Inside each forearm of a small robot, a frame links elbow, cover and hand. Sizes are from the elbow axis, and forward or back from the middle of its fork, arm hanging.

The upper arm's end has an 11.8 mm radius and reaches 14.6 mm back, where a 5 mm pin sticks out to 18.1 mm. In front, a plate carrying the servo horn sits on a face 15 mm forward. It has a key 2.4 × 4 mm, 1.8 mm high, and two 2.3 mm holes, 3.6 mm either side and 17.5 mm down.

The eight-sided cover is 26 mm wide inside and narrows from 21.4 mm down. Its side windows span 18.8 to 22.8 mm down and 9 mm forward to 4.5 mm back. The palm bears 32 mm down; its screws lie 7 mm forward and 1.5 mm back, 2.7 mm toward the body on either arm. Plate and palm are held by 2 mm thread-forming screws, 8 mm long through 3 mm of plate and 12 mm long through 6.4 mm of palm. The elbow stalls at 0.22 N m and the hand holds 30 g. Forty a year.

Left and right palms put their screws on opposite sides of the middle. Printing four pilots instead of two makes one frame fit both arms.

The rear fork arm is 12.4 mm wide and 3.4 mm thick, with a 5.3 mm bore for the pin. The front is left as a flat face with a slot for the plate's key and two pilots. The fork can then be closed after the upper arm is in place, which a one-piece fork wouldn't allow.

The body starts 13.4 mm down, 1.6 mm clear of the upper arm's end, and follows the cover's inside with 0.2 mm a side, which opens to about 0.3 mm at the foot of the taper. A barb on each flank stands 0.4 mm into the cover's window. It is ramped at 30 degrees both ways, so the cover snaps on and pulls off again once the palm is removed.

It is a PLA print lying on its back, so the layers run along the fork arm. A pocket under the elbow leaves solid material round the palm screws.

The part in build123d (millimetres):

```python
"""Forearm frame."""

import math
from functools import cache
from build123d import *

FIT = 0.2
WALL = 1.2
LEAD_IN = 0.4
PILOT = 1.6
FORK = 15
PIVOT_BORE, PIVOT_DEPTH = 5.3, 3.4
FOREARM_W, FOREARM_FACE_W, FOREARM_Y, FOREARM_SIDE_Y, FOREARM_WALL = 14.2, 8, (-24.8, 20.1), (-15, 12.5), WALL
WRIST_W, WRIST_FACE_W, WRIST_Y, WRIST_SIDE_Y = 10.2, 5.4, (-17.6, 11.6), (-10, 6)
FOREARM_BELT, WRIST_Z = -22, -33.4
INNER_BELT = FOREARM_BELT + 0.6  # so the wall keeps its thickness on the taper
WINDOW_Y, WINDOW_Z, FOREARM_BARB, BARB_RAMP = (-9, 4.5), (-22.8, -18.8), 0.4, 30
ELBOW_FORK_W = 6.2
ELBOW_BASE_Z = -13.4
ELBOW_SCREW = (3.6, -17.5)
PALM_SCREW = (-2.7, (-7, 1.5))
PALM_SEAT_Z = -38.4
PALM_PILOT = (-6.5, 6.5, -11, 5.5, -32)
ADD = Mode.ADD
CUT = Mode.SUBTRACT
X, Y, Z = Vector(1, 0, 0), Vector(0, 1, 0), Vector(0, 0, 1)
HERE = Location()


def on(origin, z, x=None, side=1):
    """A frame at origin with its z and x along the given ways; side = -1 gives it for the right limb."""
    flip = lambda v: Vector(side * Vector(v).X, Vector(v).Y, Vector(v).Z)
    way = flip(z).normalized()
    across = flip(x if x is not None else (Y if abs(way.X) > 0.9 else X))
    return Location(Plane(flip(origin), across - way * across.dot(way), way))


def block(x0, x1, y0, y1, z0, z1, mode=ADD, at=HERE):
    with Locations(at * Pos((x0 + x1) / 2, (y0 + y1) / 2, (z0 + z1) / 2)):
        Box(abs(x1 - x0), abs(y1 - y0), abs(z1 - z0), mode=mode)


def outline(points, plane=Plane.XY):
    with BuildSketch(plane) as sketch:
        with BuildLine():
            Polyline(*points, close=True)
        make_face()
    return sketch.sketch


def prism(axis, points, start, end, mode=ADD):
    """An outline drawn out along an axis; its points are (y, z) along x, (x, z) along y and (x, y) along z."""
    plane, way = {"x": (Plane.YZ.offset(start), X), "y": (Plane.XZ.offset(-start), Y), "z": (Plane.XY.offset(start), Z)}[axis]
    extrude(outline(points, plane), amount=end - start, dir=way, mode=mode)


def turned(at, points, mode=ADD):
    """A half section of (radius, z), revolved about the z of a frame."""
    revolve(outline(points, Plane(at * Plane.XZ.location)), Axis(at.position, Plane(at).z_dir), mode=mode)


def rod(at, d, z0, z1, mode=ADD):
    with Locations(at * Pos(0, 0, (z0 + z1) / 2)):
        Cylinder(d / 2, abs(z1 - z0), mode=mode)


def bore(at, d, depth):
    """A hole with a lead-in, from the frame's origin down its -z."""
    turned(at, [(0, 0), (d / 2 + LEAD_IN, 0), (d / 2, -LEAD_IN), (d / 2, -depth), (0, -depth)], CUT)


def pilot(seat, grip, length):
    """The pilot hole of a screw of that length, beyond the pieces that it grips."""
    rod(seat, PILOT, -length - 0.8, -grip, CUT)


def both_sides(half):
    return [*half, *[(-x, y) for x, y in reversed(half)]]


def pivot_bore(at):
    bore(at * Pos(0, 0, -FORK), PIVOT_BORE, PIVOT_DEPTH)


ELBOW_HORN = ((0, 0, 0), -Y, -Z)
ELBOW_SCREWS = [((s * ELBOW_SCREW[0], -FORK - 3, ELBOW_SCREW[1]), -Y) for s in (1, -1)]
PALM_SCREWS = [((PALM_SCREW[0], y, PALM_SEAT_Z), -Z) for y in PALM_SCREW[1]]


def forearm_section(z, inset=0):
    """The shell's eight-sided section at a height, less a wall."""
    share = min(max((FOREARM_BELT - z) / (FOREARM_BELT - WRIST_Z), 0), 1)
    mix = lambda a, b: a + (b - a) * share
    w, face = mix(FOREARM_W, WRIST_W) - inset, mix(FOREARM_FACE_W, WRIST_FACE_W) - 0.5 * inset
    (front, rear), (side0, side1) = map(mix, FOREARM_Y, WRIST_Y), map(mix, FOREARM_SIDE_Y, WRIST_SIDE_Y)
    return outline(both_sides([(face, front + inset), (w, side0 + 0.3 * inset), (w, side1 - 0.3 * inset), (face, rear - inset)]), Plane.XY.offset(z))


@cache
def make_forearm_frame():
    gap, rear = FOREARM_WALL + FIT, FORK + PIVOT_DEPTH
    side, (z0, z1) = FOREARM_W - gap, WINDOW_Z
    x0, x1, y0, y1, nose = PALM_PILOT
    with BuildPart() as frame:
        loft([forearm_section(ELBOW_BASE_Z, gap), forearm_section(INNER_BELT, gap), forearm_section(nose + 1.5, gap + 0.5)], ruled=True)
        block(-15, 15, -25, -FORK, -35, 0, CUT)
        block(-15, 15, rear, 25, -35, 0, CUT)
        block(-ELBOW_FORK_W, ELBOW_FORK_W, FORK, rear, ELBOW_BASE_Z, 0)
        rod(on((0, 0, 0), Y), 2 * ELBOW_FORK_W, FORK, rear)
        block(x0, x1, y0, y1, nose, nose + 1.5)
        tip, ramp = side + FIT + FOREARM_BARB, (FIT + FOREARM_BARB) / math.tan(math.radians(BARB_RAMP))
        for s in (1, -1):  # barbs in the shell's windows, ramped both ways: with the palm off, the shell pulls down
            prism("y", [(s * x, z) for x, z in ((side - 1, z1), (side, z1), (tip, z1 - ramp), (tip, z0 + 0.8 + ramp), (side, z0 + 0.8), (side - 1, z0 + 0.8))], WINDOW_Y[0] + 0.3, WINDOW_Y[1] - 0.3)
        block(1.8 - side, side - 1.8, -9, FORK - 4.5, FOREARM_BELT - 1, ELBOW_BASE_Z, CUT)  # hollow under the elbow
        block(-1.3, 1.3, -FORK, -FORK + 2, -19.6, -15.4, CUT)
        pivot_bore(on(*ELBOW_HORN))
        for seat in ELBOW_SCREWS:
            pilot(on(*seat), 3, 8)
        for (_, y, z), way in PALM_SCREWS:  # for a left or a right palm
            for s in (1, -1):
                pilot(on((s * PALM_SCREW[0], y, z), way), nose - PALM_SEAT_Z, 12)
    return frame.part


result = make_forearm_frame()
```
